Joins one pillar of a robot to the next pillar's servo, so that they turn against each other by ±150°. Heights count inward from the pillar's outer face; the origin is on the hip axis.

- Own pillar: four countersunk M2 screws, 73 × 48.6 mm apart, in a 2 mm deep seat.
- Own servo: back at height 12, x −35.25 to 11.25, y ±18, up to 72 °C. A horn on its side turns at x −24, y −18 to −20, and reaches down to height 19.75. Moving racks pass from |y| 20.3.
- Next servo's horn: at height −4.1, with an 8 mm boss, four M2 threads on a 16 mm circle and two 1.7 mm pins between them.
- Next pillar's wall: height −2.1 to −4.1, with a 22 mm hole that runs out on one side into the lead's opening, up to 27.5 mm from the axis. A ring of 52 mm bore lies on it, with two screw eyes that reach in to 24.3 mm radius; its tab, at 36 mm radius, must end the turning.
- A three-wire lead crosses beside the axis and leaves toward +X.
- On two in three, a circuit board screws on at x 16.4 and 36.4, height 30, back at y −11.6.
- Torque 1.5 N m, tilting moment 0.7 N m; 30 a year.

Hub, cable channel and servo tray stand out on both sides of this plate. Sintered PA12 builds that in one piece without supports, and takes the servo's heat.

The hub is 21.7 mm across and runs in the 22 mm hole, so the wall shares the radial load with the servo. Two pins carry the torque: 1.5 / 0.016 = 94 N each, or 16 MPa over the 1.7 × 3.4 mm that bears. One seat is drilled round and the other is a slot, so the pins clock the joint without fighting each other. Four M2 screws only clamp.

The lead lies in a covered channel round the hub, drawn out toward +X so that its plug can pass. A bridge there takes a cable tie.

Side walls 19.5 mm high keep wires off the racks, and lower walls hold the servo's back. Under the servo's side horn only 0.25 mm is left, and sintering is good to about ±0.3 mm, so the horn can rub: from x −28 to −20 that wall must come down to 19 mm, which leaves 0.75 mm, still too little for a wire to slip through. Two posts carry the board. The ears are 2 mm thick and lie flush. A 5 mm lug at 36 mm radius meets the tab.

CAD program (build123d, mm):

```python
"""Hip plate. Its hub is pinned and screwed to the next pillar's horn, and runs in that sleeve's hole; then its own sleeve is screwed to its ears.

Z points into its own pillar, whose outer face lies at z = -26: height = z + 26."""

from math import acos, cos, radians, sin
from build123d import *

M2, M25 = 2, 2.5
CLEAR = {M2: 2.4, M25: 2.9}  # ISO 273, medium
SUNK_HEAD = (4.5, 1.24, 1.3)
WASHER = (5, 0.3)
INSERT_D, INSERT_L, INSERT_RELIEF = {M2: 3, M25: 3.5}, {M2: 3, M25: 4}, 1.5  # holes for brass heat-set inserts
LEAD_IN, PLAY, RUNNING = 0.4, 0.2, 0.3  # entry chamfers; between pieces that locate each other; between pieces that pass each other
PIN_SEAT = 4.5
PIN_PRINTED = 1.65
PIN_SLOT = 2.3
PIN_ANGLE = 45
PLUG_GRIP = 0.05  # tolerance for picking the channel's corners
SLEEVE_W = 52
WALL = 2
HORN_HOLE = 22
SERVO_L = 46.5
SERVO_W = 36
SERVO_NOSE = 11.25
HORN_PROUD = 2
HORN_PCD = 16
HORN_BOSS = 8
HORN_PIN_HOLE = 1.7
PILOT = HORN_BOSS + 2 * PLAY  # the hub is guided by the horn's boss, and located by its pins
SERVO_FACE = SLEEVE_W / 2 - WALL - HORN_PROUD
SERVO_Z, SERVO_TAIL = SERVO_FACE - SERVO_W / 2, SERVO_NOSE - SERVO_L
RACK_Y = SERVO_W / 2 + HORN_PROUD + RUNNING
RIB, PLATE_T, PLATE_NOSE = 1.2, 1, 41
GUARD_H, LIP_H, END_H = 19.5, 16, 10  # side walls; the walls at the servo's two ends; the wall that ends the tray
PLATE_SCREWS, EAR_W, EAR_T = (73, 48.6), 7, 2
PLATE_TAIL = SERVO_TAIL - PLAY - RIB
DISC_T = 2
HIP_PLAY = 0.1
HUB_D, HUB_BORE, HIP_SCREW_L, HIP_THREAD = HORN_HOLE - RUNNING, 11, 14, 3.5
CHANNEL_NOSE, CHANNEL_NOSE_R, CHANNEL_ROOF, KEEL_W = 22.5, 12, 1.4, 19  # the lead crosses the hip in a covered channel round the hub
STOP_R = 36
STOP_D = 5
STOP_H = 1.6
HUB_T = WALL + DISC_T + HIP_PLAY
DRUM_H = HIP_SCREW_L - HIP_THREAD - WASHER[1] - HUB_T
BOARD_SCREWS = 20
BOARD_POST = 6
BOARD_X = 26.4
BOARD_Y = -11.6
BOARD_Z = 4
TUNNEL_H, TUNNEL_W, BRIDGE_T = 1.4, 3.5, 1.2
TIE_BUNDLE = 3.8
PLATE_SADDLE = (28, 0)
UP, DOWN = (Align.CENTER, Align.CENTER, Align.MIN), (Align.CENTER, Align.CENTER, Align.MAX)
SIDES = (1, -1)
HORN_HOLES = [(HORN_PCD / 2 * x, HORN_PCD / 2 * y) for x, y in ((1, 0), (0, 1), (-1, 0), (0, -1))]
PIN_HOLES = [(s * HORN_PCD / 2 * cos(radians(PIN_ANGLE)), s * HORN_PCD / 2 * sin(radians(PIN_ANGLE))) for s in SIDES]
EAR_HOLES = [(x * PLATE_SCREWS[0] / 2, y * PLATE_SCREWS[1] / 2) for x in SIDES for y in SIDES]
BOARD_HOLES = [(s * BOARD_SCREWS / 2, 0) for s in SIDES]


def face_at(origin, normal, x_dir=(1, 0, 0)):
    return Plane(origin=origin, x_dir=x_dir, z_dir=normal)


FAR_IN, FAR_OUT = (face_at((0, 0, -SLEEVE_W / 2), (0, 0, z)) for z in SIDES)
BOARD_FACE = face_at((BOARD_X, BOARD_Y, BOARD_Z), (0, 1, 0), (-1, 0, 0))
PLATE_TUNNEL = face_at((*PLATE_SADDLE, PLATE_T - SLEEVE_W / 2), (0, 0, 1))


def tie_saddle(sunk=0):
    """A bridge for a cable tie, with the lead along X; it stands on a face that lies sunk below its tunnel."""
    high = TUNNEL_H + BRIDGE_T + sunk
    with BuildPart() as saddle:
        with BuildSketch(Plane.XY.offset(-sunk)):
            Rectangle(TUNNEL_W + 2 * high, TIE_BUNDLE - 2 * BRIDGE_T + 2 * high)
        extrude(amount=high, taper=45)
        Box(TUNNEL_W, 3 * TIE_BUNDLE, TUNNEL_H, align=UP, mode=Mode.SUBTRACT)
    return saddle.part


def pin_seats():
    """A blind hole and a blind slot that points at it, each with a lead-in; they open toward a horn at z = 0."""
    with BuildPart() as seats:
        for grown, deep, taper in ((0, PIN_SEAT, 0), (2 * LEAD_IN, LEAD_IN, 45)):
            with BuildSketch():
                with Locations(PIN_HOLES[0]):
                    Circle((PIN_PRINTED + grown) / 2)
                with Locations(PIN_HOLES[1]):
                    SlotOverall(PIN_SLOT + grown, HORN_PIN_HOLE + grown, rotation=PIN_ANGLE)
            extrude(amount=deep, taper=taper)
    return seats.part


def plate_outline(play=0):
    """The flat of the plate with its four ears, or with play its seat in the sleeve."""
    with BuildSketch() as outline:
        with Locations(((PLATE_NOSE + PLATE_TAIL) / 2, 0)):
            Rectangle(PLATE_NOSE - PLATE_TAIL + 2 * play, 2 * (RACK_Y - PLAY + play))
        with GridLocations(PLATE_SCREWS[0], 0, 2, 1):
            SlotCenterToCenter(PLATE_SCREWS[1], EAR_W + 2 * play, rotation=90)
    return outline.sketch


def plate_blank():
    """A tray on four ears, with walls round the servo's back and along the racks, and two posts for a board."""
    inside, tail, nose, post_y = SERVO_W / 2 + PLAY, SERVO_TAIL - PLAY, SERVO_NOSE + PLAY, BOARD_Y - INSERT_L[M2] - INSERT_RELIEF
    top = BOARD_Z + BOARD_POST / 2 + SLEEVE_W / 2
    with BuildPart() as blank:
        extrude(FAR_IN * plate_outline(), amount=EAR_T)
        chamfer(blank.edges().group_by(Axis.Z)[0], RUNNING)
        with BuildSketch(FAR_IN.offset(PLATE_T)):
            with Locations((tail, 0)):
                Rectangle(PLATE_NOSE - RIB - tail, 2 * inside, align=(Align.MIN, Align.CENTER))
        extrude(amount=EAR_T, mode=Mode.SUBTRACT)
        with Locations(FAR_IN):
            for side in SIDES:
                with Locations(((PLATE_NOSE + PLATE_TAIL) / 2, side * (inside + RIB / 2))):
                    Box(PLATE_NOSE - PLATE_TAIL, RIB, GUARD_H, align=UP)
            for x, high in ((tail - RIB / 2, LIP_H), (nose + RIB / 2, LIP_H), (PLATE_NOSE - RIB / 2, END_H)):
                with Locations((x, 0)):
                    Box(RIB, 2 * inside, high, align=UP)
        with BuildSketch(FAR_IN.offset(LIP_H - LEAD_IN)):  # lead-in for the servo
            with Locations(((tail + nose) / 2, 0)):
                Rectangle(nose - tail, 2 * inside - 2 * LEAD_IN)
        extrude(amount=LEAD_IN, taper=-45, mode=Mode.SUBTRACT)
        chamfer(blank.edges().filter_by(Axis.X).group_by(Axis.Z)[-1], LEAD_IN)
        for u, _ in BOARD_HOLES:
            with Locations((BOARD_X - u, -inside - RIB, -SLEEVE_W / 2)):
                Box(RIB, BOARD_Y + inside + RIB, top, align=(Align.CENTER, Align.MIN, Align.MIN))
                Box(BOARD_POST, RIB, top, align=(Align.CENTER, Align.MIN, Align.MIN))
            with Locations((BOARD_X - u, post_y, BOARD_Z)):
                Box(BOARD_POST, BOARD_Y - post_y, BOARD_POST, align=(Align.CENTER, Align.MIN, Align.CENTER))
        with Locations(BOARD_FACE):
            with Locations(*BOARD_HOLES):
                Cylinder(INSERT_D[M2] / 2, BOARD_Y - post_y, align=DOWN, mode=Mode.SUBTRACT)
        with Locations(FAR_OUT):
            with Locations(*EAR_HOLES):
                CounterSinkHole(CLEAR[M2] / 2, SUNK_HEAD[0] / 2, EAR_T, 90)
    return blank.part


def channel_outline(wall=0):
    """The outer edge of the lead's channel: round the hub, and drawn out toward the nose, where a plug passes."""
    r, nose_r, nose_x = SERVO_W / 2 + wall, CHANNEL_NOSE_R + wall, CHANNEL_NOSE - CHANNEL_NOSE_R
    lean = acos((r - nose_r) / nose_x)
    with BuildSketch() as outline:
        Circle(r)
        with Locations((nose_x, 0)):
            Circle(nose_r)
        Polygon(*[(x + radius * cos(lean), side * radius * sin(lean)) for x, radius, side in ((0, r, -1), (nose_x, nose_r, -1), (nose_x, nose_r, 1), (0, r, 1))], align=None)
    return outline.sketch


horn, skirt, roof, bed = FAR_IN.offset(-HUB_T), FAR_IN.offset(-STOP_H), DRUM_H - CHANNEL_ROOF, SLEEVE_W / 2 + SERVO_Z - SERVO_W / 2 - PLAY
nose_wall = SERVO_NOSE + PLAY + RIB
with BuildSketch() as channel:
    add(channel_outline())
    Circle(HUB_D / 2, mode=Mode.SUBTRACT)
    Rectangle(SERVO_W, KEEL_W, align=(Align.MAX, Align.CENTER), mode=Mode.SUBTRACT)
    fillet(channel.vertices().filter_by(lambda v: abs(abs(v.Y) - KEEL_W / 2) < PLUG_GRIP and v.X < 0), WALL)
with BuildPart() as plate:
    add(plate_blank())
    # the channel's wall and roof; its wall reaches down to the next sleeve as a skirt
    extrude(skirt * channel_outline(RIB), amount=STOP_H + PLATE_T)
    with BuildSketch(FAR_IN):
        add(channel_outline(RIB))
        with Locations((nose_wall, 0)):
            Rectangle(SERVO_W, 2 * SERVO_W, align=(Align.MIN, Align.CENTER), mode=Mode.SUBTRACT)
    extrude(amount=DRUM_H)
    extrude(skirt * channel.sketch, amount=STOP_H + roof, mode=Mode.SUBTRACT)
    with BuildSketch(skirt) as keel:  # the keel between the channel's ends is hollow
        Circle(SERVO_W / 2)
        Rectangle(SERVO_W, KEEL_W - 2 * RIB, align=(Align.MAX, Align.CENTER), mode=Mode.INTERSECT)
        Circle(HUB_D / 2, mode=Mode.SUBTRACT)
        fillet(keel.vertices().filter_by(lambda v: abs(v.Y) > WALL), WALL)
    extrude(amount=STOP_H + roof, mode=Mode.SUBTRACT)
    with Locations(horn):
        Cone(HUB_D / 2 - LEAD_IN, HUB_D / 2, LEAD_IN, align=UP)
    with Locations(horn.offset(LEAD_IN)):
        Cylinder(HUB_D / 2, HUB_T + DRUM_H - LEAD_IN, align=UP)
    with Locations(FAR_IN.offset(DRUM_H)):  # with the nose's wall, this rib carries the hub to the side walls
        with Locations((RIB / 2 - nose_wall, 0)):
            Box(RIB, SERVO_W + 2 * PLAY, bed - DRUM_H, align=UP)
        Cylinder(HUB_BORE / 2, HUB_T + DRUM_H - WALL, align=DOWN, mode=Mode.SUBTRACT)
    with Locations(face_at(horn.origin, (0, 0, -1))):
        CounterSinkHole(PILOT / 2, PILOT / 2 + LEAD_IN, HUB_T, 90)
    with Locations(horn):
        with Locations(*HORN_HOLES):
            Cylinder(CLEAR[M2] / 2, HUB_T + DRUM_H, align=UP, mode=Mode.SUBTRACT)
        add(pin_seats(), mode=Mode.SUBTRACT)
    with Locations(skirt):
        with Locations((STOP_R, 0)):
            Cylinder(STOP_D / 2, STOP_H, align=UP)
    add(PLATE_TUNNEL * tie_saddle())

result = plate.part
```
